A holding brake of 0.9 Nm grips a motor shaft through a disc with a 12.1 mm square hole, which must slide freely along the axis. The hub between them starts at the inner ring of a ball bearing, whose end face reaches from 12 to 15.5 mm diameter, and ends 23.5 mm behind it at an encoder's hub; one end screw clamps the whole row, so the hub passes that force on. The 8 mm shaft has a round-ended 2 × 2 × 6 mm key standing 0.8 mm proud, the disc is 2.5 mm thick and starts 18.9 mm from the bearing, the brake's body has a 16 mm bore, and 1,200 hubs are needed a year for 6,500 rpm.

The hub is a spacer as well as a driver. Its ends are ground parallel, since a tilted face would bend the shaft when the screw is tightened. At 14.5 mm diameter it touches only the bearing's inner ring and clears the brake's bore by 0.75 mm all round.

C45 bar is turned and reamed, and a 12 mm square is milled on the last 7 mm. The disc lies inside that length with more than 2 mm to spare at each end, so it can slide as its lining wears. The round bar cuts off the square's corners and leaves flats 8.1 mm wide.

The keyway is broached right through and points at a corner of the square. That leaves 2.25 mm of wall over its middle and, at the thinnest, 1.76 mm between its corners and the flats beside it; under a flat there would be 1 mm. At 0.9 Nm the key carries 900 / 4 = 225 N, about 70 MPa on its 4 × 0.8 mm flank.

CAD program (build123d, mm):

```python
"""Brake hub."""

from math import copysign, radians, tan
from build123d import *

def C(size):
    return "chamfer", size


stub_d = 8
key_w = 2
keyway_to = 5
rear_web_t = 1.5
brake_l = 22
brake_hub_l = rear_web_t + brake_l
brake_hub_d = 14.5
hub_square = 12
hub_square_l = 7
brake_hub_outside = [(brake_hub_d, 0, C(0.2)), (brake_hub_d, brake_hub_l, C(0.5))]
brake_hub_inside = [(stub_d, 0, C(0.4)), (stub_d, brake_hub_l, C(0.2))]


def cornered(points):
    """A closed outline with its corners cut. For each point: its ends, as (diameter, z, radius of the arc that leads there or 0)."""
    flat = [Vector(d / 2, z) for d, z, *_ in points]
    ends = []
    for k, point in enumerate(points):
        if len(point) == 2:
            ends.append([(*point, 0)])
            continue
        kind, size = point[2]
        back, on = (flat[k - 1] - flat[k]).normalized(), (flat[(k + 1) % len(flat)] - flat[k]).normalized()
        leg = size if kind == "chamfer" else size / tan(radians(back.get_angle(on)) / 2)
        first, last = flat[k] + back * leg, flat[k] + on * leg
        ends.append([(2 * first.X, first.Y, 0), (2 * last.X, last.Y, 0 if kind == "chamfer" else copysign(size, back.cross(on).Z))])
    return ends


def section(outside, inside):
    """Half the section of a turned piece, with its chamfers and radii."""
    points = [(d / 2, z, radius) for ends in cornered(outside + inside[::-1]) for d, z, radius in ends]
    with BuildSketch() as half:
        with BuildLine():
            for start, end in zip(points, points[1:] + points[:1]):
                RadiusArc(start[:2], end[:2], end[2]) if end[2] else Line(start[:2], end[:2])
        make_face()
    return Plane.XZ * half.sketch


with BuildPart() as hub:
    revolve(section(brake_hub_outside, brake_hub_inside), Axis.Z)
    with BuildSketch(Plane.XY.offset(brake_hub_l)):
        Circle(brake_hub_d)
        Rectangle(hub_square, hub_square, rotation=45, mode=Mode.SUBTRACT)
    extrude(amount=-hub_square_l, mode=Mode.SUBTRACT)
    Box(keyway_to, key_w, brake_hub_l, align=(Align.MIN, Align.CENTER, Align.MIN), mode=Mode.SUBTRACT)

result = hub.part
```
